Fourteen magnets spin round the stator of a drone motor. This ring carries them and closes their magnetic circuit from pole to pole.

Heights from the motor's mounting face:
- Magnets: 20° arcs, 1.5 mm thick, bonded inside on a 26 mm diameter, from 7 to 19, poles alternating. The field at their faces is about 0.95 T.
- Above, an aluminium cap with a 26.07 mm spigot from 19.4 to 21.5, then a flange that the ring butts against.
- Below, a fixed flange 27 mm across and the motor's leads both reach 4.5. The ring must not touch them.
- Torque 0.15 N m, up to 9,400 rpm.
- Used outdoors in dry weather. Every gram here spins and flies.
- 20,000 a year.

The ring must conduct flux, which rules out aluminium and most stainless steels. Mild steel S235 does it cheaply. Turned from tube, little metal is wasted, and paint outside keeps off rust.

The wall decides weight and magnetism together. Half a magnet's width, 2.14 mm at 0.95 T, has to pass through the wall to the next pole. With 1.0 mm of steel that is 2.0 T right behind the magnets, about where mild steel saturates. The ring is taller than the magnets, 16.5 mm against 12, and if the flux spreads over all of it the figure falls to 1.5 T. I accept 1 mm as the light limit: 28 mm outside, 26 mm bore.

It runs from 5 to 21.5, so 0.5 mm stays free over the leads. The bore is bored in one chucking, since magnets and spigot both locate in it. The press on the spigot carries 0.15 / 0.013 = 12 N at its rim. All edges have 0.2 mm chamfers, which also start the press.

CAD program (CadQuery, mm):

```python
"""Flux ring."""

import cadquery as cq

STATOR_D = 22
AIR_GAP = 0.5
MAGNET_T = 1.5
BELL_D, RING_Z, RING_H, RING_EDGE = 28, 5, 16.5, 0.2
RING_BORE = STATOR_D + 2 * (AIR_GAP + MAGNET_T)


def make_flux_ring():
    return (
        cq.Workplane("XY", origin=(0, 0, RING_Z))
        .circle(BELL_D / 2)
        .circle(RING_BORE / 2)
        .extrude(RING_H)
        .edges("%CIRCLE")
        .chamfer(RING_EDGE)
    )


result = make_flux_ring()
```
